Chips fly up from a granulator's knives at about 4 m/s. Something soft has to hang across the feed path to stop them, yet let runners up to 300 mm long and small rejects slide through under their own weight.

It is fixed to the rear inner face of the feed funnel's neck, which is 267 mm wide inside, by four M5 screws 83 mm apart under a 14 mm high steel strip. The neck's width ends 17.5 mm below the screws, where the hopper opens out to 296 mm inside. Below the screws the fixed wall ends at 60 mm. From there scrap passes rearward through an opening, also 296 mm wide, down to a sloping plate about 175 mm below the screws. The part must go in through the neck, and it must not drag on the plate. Dry plastic, room temperature. It wears, so make it simple to replace; 300 a year for new machines.

A flat sheet of 3 mm rubber bends aside for light scrap and falls back behind it. It is cut in the flat by laser, so there is no tool to pay for.

The width is 264 mm at the top, which passes the 267 mm neck with 1.5 mm each side. But the opening below is 296 mm wide, so a sheet 264 mm wide all the way down would leave 16 mm open at each side, and chips could fly past. The sheet therefore widens to 286 mm from 30 mm below the screws down to its foot. That leaves 5 mm each side, so the left flap swings clear of the rating plate's rivets, which stand 3 mm in from the hopper's side just behind it, and makes the two outer flaps 62 mm wide; the rubber's edges fold in to pass the neck. The height is 175 mm: 7 mm above the screw line, level with the strip's edge, and 168 mm below. That ends about 7 mm above the sloping plate.

Four slits divide the sheet into five flaps, the inner three about 50 mm wide, so a runner lifts one or two and the rest stay shut. The slits are 130 mm long. They end 38 mm below the screws, 22 mm above the edge of the fixed wall, so the flaps can swing freely at that edge. Each slit is 3 mm wide with a round end, which resists tearing.

Four 5.5 mm holes take the M5 screws.

CAD program (CadQuery, mm):

```python
"""Curtain."""

import cadquery as cq

CLEAR = {4: 4.5, 5: 5.5, 6: 6.6, 8: 9, 10: 11}
CURTAIN_T, CURTAIN_W, CURTAIN_H, CURTAIN_SLIT, CURTAIN_FLAPS = 3, 264, 175, 130, 5
STRIP_H = 14
CURTAIN_PITCH = 83
CURTAIN_HOLES = 4
CURTAIN_FOOT_W, CURTAIN_SHOULDER = 286, 30  # below the neck the sheet widens, from so far under the screws

curtain = (
    cq.Workplane("XY", origin=(0, STRIP_H / 2 - CURTAIN_H, 0))
    .box(CURTAIN_W, CURTAIN_H, CURTAIN_T, centered=(True, False, False))
    .pushPoints([(0, 0)])
    .box(CURTAIN_FOOT_W, CURTAIN_H - STRIP_H / 2 - CURTAIN_SHOULDER, CURTAIN_T, centered=(True, False, False))
    .rarray(CURTAIN_W / CURTAIN_FLAPS, 1, CURTAIN_FLAPS - 1, 1)
    .slot2D(2 * CURTAIN_SLIT, CURTAIN_T, 90)
    .cutBlind(CURTAIN_T)
    .center(0, CURTAIN_H - STRIP_H / 2)
    .rarray(CURTAIN_PITCH, 1, CURTAIN_HOLES, 1)
    .circle(CLEAR[5] / 2)
    .cutBlind(CURTAIN_T)
)

result = curtain
```
